On top of a servo motor, the power lead meets the winding at bare soldered joints (160 V). Cover them and anchor the lead. Origin: midway between two M2 tapped holes at x = ±8.1, on the motor's flat top; y points rearward.

- Lead: 6 mm, from the front, centre 4.2 high. Its crimped hexagonal sleeve, 8.2 across flats with one flat down, lies from y = -7.1 to -4.6. It must resist pull, push and twist.
- Rubber bush on the lead: body 8.2 wide with a round top, in a wall whose front face is at y = -10.9. Its flanges stand 1.4 apart; the inner one is 1.1 thick and 10.4 wide.
- Terminal tab: 9 wide, 5.6 high, y = 0.5 to 1.6.
- Earth terminal: up to 8 high at its wire barrel, which lies at x = 2 to 4, y = 3 to 5.3; its washer reaches y = 6.2.
- Height limit 12. The top may reach 110 °C. 20,000 a year.

Live joints call for an insulating, flame-retardant shell, so I mould it in PBT-GF30 V0, with 1.3 mm at the front, rear and top.

The sleeve sets the height. Its upper flat lies at 8.3, so the room inside is 8.7 high and the hood 10. Two ribs, 1.1 mm thick, stand before and behind the sleeve with 0.05 mm of play each, and take pull and push. A pad rests over the upper flat while the motor's top holds the lower one, so the lead can't twist.

The front wall has a doorway 7.8 mm wide, open at the foot, so the hood drops over lead and bush together; the first rib traps the bush's inner flange. The rear wall's inside lies at 6.3 at its foot, just behind the earth washer, and leans forward to 5.36 at a height of 8, only 0.06 behind the wire barrel. The 2.3 mm screw holes let the hood shift by 0.15, so it must be held rearward while its screws are tightened.

Two ears, 21.8 mm over both, take the screws. Their heads sink into wells with seats 2.4 mm up, beside the sloping sides.

The part in build123d (millimetres):

```python
"""Power hood."""

from math import cos, radians, sin, tan
from build123d import *

SQUARE = 40
HALF = SQUARE / 2
M2_CLEAR = 2.3
HOOD_AT, HOOD_FRONT, HOOD_BACK, HOOD_TOP_BACK = 53.7, -10.9, 7.6, 6.4
HOOD_HALF, HOOD_LEDGE, HOOD_SHOULDER, HOOD_TOP_HALF, HOOD_H = 9.5, 4, 8.2, 4.9, 10
HOOD_EAR_HALF, HOOD_EAR_W, HOOD_SCREW_X, HOOD_SEAT, HOOD_WELL_D = 10.9, 5, 8.1, 2.4, 3.7
HOOD_WALL, HOOD_COLUMN_R, HOOD_MOUTH_R = 1.3, 2.85, 3.9
POWER_D, POWER_H = 6, 4.2
BUSH_INSIDE = 1.2
PLASTIC_DRAFT, RIB_DRAFT, MOULD_R, BLEND_R = 1, 0.5, 0.5, 0.8
POWER_STOP = dict(cable_d=POWER_D, flats=8.2, length=2.5)
RIB_T, STOP_PLAY, JACKET_PLAY = 1.1, 0.05, 0.15  # the pocket's ribs, and the play on each side of the sleeve and of the lead's jacket
POWER_STOP_AT = 46.6
UP = (Align.CENTER, Align.CENTER, Align.MIN)


def slope(length, angle):
    return length * tan(radians(angle))


def turned(x, y, angle):
    a = radians(angle)
    return x * cos(a) - y * sin(a), x * sin(a) + y * cos(a)


def level(z):
    return Plane.XY.offset(z)


def hood_doorway(radius):
    """An opening round the power lead that widens toward the hood's foot."""
    jamb = turned(radius, 0, PLASTIC_DRAFT)
    sill = jamb[0] + slope(POWER_H + jamb[1], PLASTIC_DRAFT)
    with BuildSketch(Plane.XZ.offset(-HOOD_FRONT)) as door:
        with BuildLine():
            crown = ThreePointArc((jamb[0], POWER_H + jamb[1]), (0, POWER_H + radius), (-jamb[0], POWER_H + jamb[1]))
            Polyline(crown @ 1, (-sill, 0), (sill, 0), crown @ 0)
        make_face()
    return door.sketch


def hood_ears(inset):
    with BuildSketch() as plan:
        RectangleRounded(2 * (HOOD_EAR_HALF - inset), HOOD_EAR_W - 2 * inset, MOULD_R - inset)
        Rectangle(2 * (HOOD_HALF - inset - 0.1), 2 * HOOD_EAR_W)
        fillet([v for v in plan.vertices() if abs(v.X) < HOOD_HALF and abs(v.Y) < HOOD_EAR_W / 2 + 0.01], BLEND_R + inset)
    return plan.sketch


lean, ledge_half = slope(HOOD_H, PLASTIC_DRAFT), HOOD_HALF - slope(HOOD_LEDGE, PLASTIC_DRAFT)
room_h, room_half = HOOD_H - HOOD_WALL, HOOD_SHOULDER - 0.8
screws = [(-HOOD_SCREW_X, 0), (HOOD_SCREW_X, 0)]
with BuildPart() as room:
    with BuildSketch(Plane.XZ):
        Polygon((0, 0), (room_half, 0), (room_half - 0.1, HOOD_SEAT), (HOOD_TOP_HALF - 0.8, room_h), (0, room_h), align=None)
        mirror(about=Plane.YZ)
    extrude(amount=HALF, both=True)
    with BuildSketch(Plane.YZ):
        Polygon((HOOD_FRONT + HOOD_WALL, 0), (HOOD_BACK - HOOD_WALL, 0), (HOOD_TOP_BACK - HOOD_WALL + lean, room_h), (HOOD_FRONT + HOOD_WALL + lean, room_h), align=None)
    extrude(amount=HALF, both=True, mode=Mode.INTERSECT)
    fillet(room.edges().group_by(Axis.Z)[-1], MOULD_R)
    with Locations(*screws):
        Cone(HOOD_COLUMN_R - lean, HOOD_COLUMN_R + lean, HOOD_H, align=UP, mode=Mode.SUBTRACT)
    # pocket for the lead's sleeve: a rib before and behind it, and a pad that keeps its lower flat on the motor's top
    pocket, pitch = POWER_STOP_AT + POWER_STOP["length"] / 2 - HOOD_AT, POWER_STOP["length"] + 2 * STOP_PLAY + RIB_T
    with BuildSketch(level(room_h)):
        with Locations((0, pocket)), GridLocations(0, pitch, 1, 2):
            Rectangle(2 * HOOD_HALF, RIB_T)
    extrude(amount=-room_h, taper=RIB_DRAFT, mode=Mode.SUBTRACT)
    with Locations((0, pocket, POWER_H + POWER_STOP["flats"] / 2 + STOP_PLAY)):
        Box(2 * HOOD_HALF, pitch, HOOD_WALL, align=UP, mode=Mode.SUBTRACT)
with BuildPart() as part:
    with BuildSketch(Plane.XZ) as section:
        Polygon((0, 0), (HOOD_HALF, 0), (ledge_half, HOOD_LEDGE), (HOOD_SHOULDER, HOOD_LEDGE), (HOOD_TOP_HALF, HOOD_H), (0, HOOD_H), align=None)
        mirror(about=Plane.YZ)
        fillet([v for v in section.vertices() if abs(abs(v.X) - HOOD_TOP_HALF) < 0.01], 1.5)
        fillet([v for v in section.vertices() if abs(abs(v.X) - HOOD_SHOULDER) < 0.01], 0.8)
    extrude(amount=HALF, both=True)
    with BuildSketch(Plane.YZ):
        Polygon((HOOD_FRONT, 0), (HOOD_BACK, 0), (HOOD_TOP_BACK, HOOD_H), (HOOD_FRONT + lean, HOOD_H), align=None)
    extrude(amount=HALF, both=True, mode=Mode.INTERSECT)
    for end, radius in ((0, MOULD_R / 2), (-1, 2 * MOULD_R)):
        fillet(part.faces().sort_by(Axis.Y)[end].edges().filter_by_position(Axis.Z, HOOD_LEDGE - 0.1, HOOD_H + 1), radius)
    # ears, blended into the sides, with a well for each screw's head
    loft([level(z) * hood_ears(slope(z, PLASTIC_DRAFT)) for z in (0, HOOD_LEDGE)], ruled=True)
    add(room.part, mode=Mode.SUBTRACT)
    with Locations(level(HOOD_SEAT)), Locations(*screws):
        Cone(HOOD_WELL_D / 2, HOOD_WELL_D / 2 + lean, HOOD_H, align=UP, mode=Mode.SUBTRACT)
        Hole(M2_CLEAR / 2)
    # mouth for the bush, and the lead's way through the ribs
    extrude(hood_doorway(HOOD_MOUTH_R), HOOD_WALL + BUSH_INSIDE, dir=(0, 1, 0), mode=Mode.SUBTRACT)
    extrude(hood_doorway(POWER_D / 2 + JACKET_PLAY), -HOOD_FRONT, dir=(0, 1, 0), mode=Mode.SUBTRACT)

result = part.part
```
